The last joint of a palletizing robot needs an adapter between its reducer and the tool. Above, the reducer's output face is 100 mm across, with a 50 mm recess 5 mm deep, six M8 threads on an 82 mm circle from 15°, and a 6 mm dowel standing 6 mm out at 45° on the same circle. Below, the tool side must follow ISO 9409-1-100-6-M8: six M8 threads on 100 mm from 30°, a 63 mm centring recess and an 8 mm dowel hole at 0°. Peak torque is 412 N m, and about 70 kg hangs from it. Tools are changed often. 300 a year.

Two bolt circles only 9 mm apart in radius have to share one disc. Turning the upper screws 15° from the tool's threads leaves about 3 mm of metal between a counterbore and the next thread.

- **Material:** C45 steel, because tool screws go in and out of these threads for years. It is turned from a billet and then drilled.
- **Thickness:** 18 mm. The counterbores take 9 mm, which sinks the M8 heads 1 mm below the tool's face and leaves 9 mm under them.
- **Torque:** friction carries it. Six screws at 25 kN × 0.15 × 0.041 m give 920 N m against 412.
- **Centring:** a 4 mm high pilot fits the reducer's recess. The 6 mm dowel sits in a slot that points at the centre, so it fixes only the angle and doesn't fight the pilot.
- **Tool side:** 125 mm across, with the 63 mm recess 6 mm deep.

The model, in FreeCAD:

```python
"""Tool flange. ISO 9409-1-100-6-M8 on its lower face, z = 0."""

import math
import FreeCAD as App
import Part
from FreeCAD import Vector

CLEAR = {3: 3.4, 4: 4.5, 5: 5.5, 6: 6.6, 8: 9, 10: 11, 12: 13.5, 16: 17.5}
COUNTERBORE = {6: 11, 8: 15, 10: 18, 16: 26}
LEAD = 0.5  # lead-in chamfer of seats, spigots and shaft ends
SLIP = 0.02  # taken off a shaft or spigot that is pushed in by hand
SLOT_ROOM = 1  # a dowel's slot is that much longer than wide, toward the dowel or pilot that centres the piece
SPIGOT_L = 4
WRV_OUT_PCD = 82
WRV_PILOT = 50
FLANGE, FLANGE_T, FLANGE_PCD, FLANGE_RECESS, FLANGE_DOWEL = 125, 18, 100, 63, 8  # ISO 9409-1-100-6-M8
WRV_DOWEL = 6
WRV_DOWEL_DEPTH = 10


def polar(radius, angle):
    return radius * math.cos(math.radians(angle)), radius * math.sin(math.radians(angle))


def ring(count, pcd, first=0):
    """Evenly spaced places on a bolt circle."""
    return [polar(pcd / 2, first + 360 * k / count) for k in range(count)]


def half_section(*points):
    """The face to revolve about z, through points (diameter, z) or (diameter, z, chamfer)."""
    spots, outline = [Vector(p[0] / 2, 0, p[1]) for p in points], []
    for k, point in enumerate(points):
        beside = (spots[k - 1], spots[(k + 1) % len(spots)]) if len(point) > 2 else ()
        outline += [spots[k] + (other - spots[k]).normalize() * point[2] for other in beside] or [spots[k]]
    return Part.Face(Part.makePolygon(outline + outline[:1]))


def drilled(part, spots, d, depth):
    """Holes from the lower face, z = 0."""
    return part.cut([Part.makeCylinder(d / 2, depth, Vector(x, y, 0)) for x, y in spots])


def seat(part, spots, d, depth, lead=LEAD):
    """A reamed or bored hole with its lead-in."""
    part = drilled(part, spots, d, depth)
    return part.cut([Part.makeCone(d / 2 + lead, d / 2, lead, Vector(x, y, 0)) for x, y in spots])


def radial(spot):
    """That place, with its x pointing away from the z axis."""
    return App.Placement(spot, App.Rotation(Vector(1, 0, 0), Vector(spot.x, spot.y, 0)))


def dowel_slot(part, place, d, depth):
    """A milled slot with its lead-in, along the place's x: the dowel in it only clocks the piece."""
    r, a = (d + SLIP) / 2, SLOT_ROOM / 2
    outline = Part.Wire([
        Part.LineSegment(Vector(-a, -r, 0), Vector(a, -r, 0)).toShape(),
        Part.Arc(Vector(a, -r, 0), Vector(a + r, 0, 0), Vector(a, r, 0)).toShape(),
        Part.LineSegment(Vector(a, r, 0), Vector(-a, r, 0)).toShape(),
        Part.Arc(Vector(-a, r, 0), Vector(-a - r, 0, 0), Vector(-a, -r, 0)).toShape(),
    ])
    slot = Part.Face(outline).extrude(Vector(0, 0, -depth))
    part = part.cut(slot.transformed(place.toMatrix()))
    rim = [e for e in part.Edges if (e.CenterOfMass - place.Base).Length < d
           and abs(e.CenterOfMass.z - place.Base.z) < 0.001]
    return part.makeChamfer(LEAD, rim)


def counterbored(part, spots, d, depth, head_depth):
    part = drilled(part, spots, CLEAR[d], depth)
    return drilled(part, spots, COUNTERBORE[d], head_depth)


WRV_OUT_RING = ring(6, WRV_OUT_PCD, 15)
WRV_DOWEL_AT = polar(WRV_OUT_PCD / 2, 45)
FLANGE_RING, FLANGE_DOWEL_AT = ring(6, FLANGE_PCD, 30), polar(FLANGE_PCD / 2, 0)
FLANGE_SLOT = radial(Vector(*WRV_DOWEL_AT, FLANGE_T))

pilot = WRV_PILOT - SLIP
profile = half_section((FLANGE_RECESS, 0, LEAD), (FLANGE, 0, 1), (FLANGE, FLANGE_T, 1), (pilot, FLANGE_T), (pilot, FLANGE_T + SPIGOT_L, LEAD), (30, FLANGE_T + SPIGOT_L), (30, 6), (FLANGE_RECESS, 6))
flange = profile.revolve(Vector(0, 0, 0), Vector(0, 0, 1), 360)
flange = counterbored(flange, WRV_OUT_RING, 8, FLANGE_T, 9)
flange = drilled(flange, FLANGE_RING, 8, FLANGE_T)  # tapped
flange = seat(flange, [FLANGE_DOWEL_AT], FLANGE_DOWEL, 10)
flange = dowel_slot(flange, FLANGE_SLOT, WRV_DOWEL, WRV_DOWEL_DEPTH)

result = flange
Part.show(result)
```
